Please design the output hub of the last joint of a robot wrist. It ties the gear's cup to the tool flange and carries the flange's only bearing. Peaks are 16 N m of torque and 56 N m of tilt.

Datum is the face toward the flange; minus is back into the wrist.

- Flange: 42 mm register, 1.5 mm deep, and eleven M3 screws on a 37 mm circle. They stand at 0, 90 and 270 degrees, each with one more 22.5 degrees to either side, and at 157.5 and 202.5 degrees; the flange's pin hole is at 180.
- Bearing, 50.8 x 63.5 x 6.35 mm, from -4 to -10.35, clamped from behind by a ring nut M50 x 1, 6.5 mm wide.
- Cup: front of its boss at -8, bore 15 mm, boss 3 mm thick, ten M3 on a 21.5 mm circle. The cup is 43 mm across and runs back inside the bearing.
- Tip bearing of the input shaft, 13 mm outside and 4 mm wide, from -6.5 to -10.5, on the axis.

3,000 a year, running in grease.

Bearing and cup share the same length, so the hub is a shallow pot: an 8 mm floor, and a sleeve that reaches back between them. The sleeve is bored to 45 mm, which leaves 1 mm round the cup. Outside it steps from the 50.8 mm bearing seat down to the M50 x 1 thread. That leaves a wall of 1.8 mm at the thread's relief, too thin for aluminium with a nut pulled up on it, so the hub is C45.

A shoulder of 54.5 mm stops the bearing's inner ring. Tilt loads the bearing with 2 × 56 / 0.057 = 2.0 kN.

All M3 threads go right through the floor. In its middle a 15 mm pilot centres the cup, and the tip bearing sits inside that pilot, so it takes no extra length.

It is turned from bar, with the bearing seat ground. Room, pilot and tip seat are turned in one setting to keep them concentric.

The model, in CadQuery:

```python
"""J6 output hub."""

import math
import cadquery as cq

BEARINGS = {"695": (5, 13, 4),
            "KA020": (50.8, 63.5, 6.35)}  # the last has four-point contact; it carries the flange alone, so it is preloaded
LEAD_IN = 0.4
EASY = 0.01

# J6 gear: the output face is z = 0 and all else lies below
GEAR_BOSS = (27.2, 3, 15)  # diameter, thickness, bore
GEAR_BOSS_SCREWS = (21.5, 10, 3)  # circle, count, size
GEAR_BEARING = (54.5, 8)  # diameter, width
GEAR_OUTPUT = 42
GEAR_OUTPUT_SCREWS = (37, 12, 3)

RING_STEP = 2  # height of the register that enters the flange
J6_OUTPUT_X = 72
J6_BEARING_X, J6_NUT, J6_SLEEVE_BORE = 68, (50, 6.5), 45  # front of the flange's bearing, which lies round the cup; thread and length of its ring nut
J6_BEARING_BACK = J6_BEARING_X - BEARINGS["KA020"][2]


def polar(radius, degrees):
    return radius * math.cos(math.radians(degrees)), radius * math.sin(math.radians(degrees))


OUTPUT_SCREW_STEP = 22.5
WRIST_OUTPUT_SCREWS = [polar(GEAR_OUTPUT_SCREWS[0] / 2, quarter + k * OUTPUT_SCREW_STEP) for quarter in (0, 90, 180, 270) for k in (-1, 0, 1)]
FLANGE_SCREWS = [p for k, p in enumerate(WRIST_OUTPUT_SCREWS) if k != 7]  # the pin hole takes the place of one

J6_NUT_Z = J6_BEARING_BACK - J6_OUTPUT_X - J6_NUT[1]
J6_THREAD_END, THREAD_RELIEF = J6_NUT_Z + J6_NUT[1] + 0.3, (J6_NUT[0] - 1.4, 2)

sleeve, pilot, floor = J6_SLEEVE_BORE / 2, (GEAR_BOSS[2] - EASY) / 2, -GEAR_BEARING[1]
tip = 0.5 - GEAR_BEARING[1] - GEAR_BOSS[1]  # where the pilot in the cup's bore ends

register = (GEAR_OUTPUT - EASY) / 2
rim = GEAR_BEARING[0] / 2
journal = (BEARINGS["KA020"][0] - EASY) / 2
shoulder = J6_BEARING_X - J6_OUTPUT_X
thread = J6_NUT[0] / 2
relief = THREAD_RELIEF[0] / 2
seat = (BEARINGS["695"][1] - 0.008) / 2  # M7
seat_end = tip + BEARINGS["695"][2]
pocket = 10.5 / 2

# (radius, z) profile, revolved about Z
outside = [
    (0, 0),
    (register - LEAD_IN, 0), (register, -LEAD_IN), (register, -RING_STEP),
    (rim - LEAD_IN, -RING_STEP), (rim, -RING_STEP - LEAD_IN),
    (rim, shoulder + LEAD_IN), (rim - LEAD_IN, shoulder),
    (journal, shoulder), (journal, J6_THREAD_END),
    (relief, J6_THREAD_END), (relief, J6_THREAD_END - THREAD_RELIEF[1]),
    (thread, J6_THREAD_END - THREAD_RELIEF[1]),
    (thread, J6_NUT_Z + LEAD_IN), (thread - LEAD_IN, J6_NUT_Z),
]
inside = [
    (sleeve, J6_NUT_Z), (sleeve, floor),
    (pilot, floor), (pilot, tip),
    (seat + LEAD_IN, tip), (seat, tip + LEAD_IN), (seat, seat_end),
    (pocket, seat_end), (pocket, seat_end + 1), (0, seat_end + 1),
]
hub = cq.Workplane("XZ").polyline(outside + inside).close().revolve(360, (0, 0, 0), (0, 1, 0))

# Tapped holes for the flange
flange_holes = cq.Workplane("XY").pushPoints(FLANGE_SCREWS).circle(GEAR_OUTPUT_SCREWS[2] / 2).extrude(floor)

# Tapped holes for the cup's boss; the first is half a step off +X
boss_holes = (
    cq.Workplane("XY")
    .polarArray(GEAR_BOSS_SCREWS[0] / 2, 180 / GEAR_BOSS_SCREWS[1], 360, GEAR_BOSS_SCREWS[1])
    .circle(GEAR_BOSS_SCREWS[2] / 2)
    .extrude(floor)
)

result = hub.cut(flange_holes).cut(boss_holes)
```
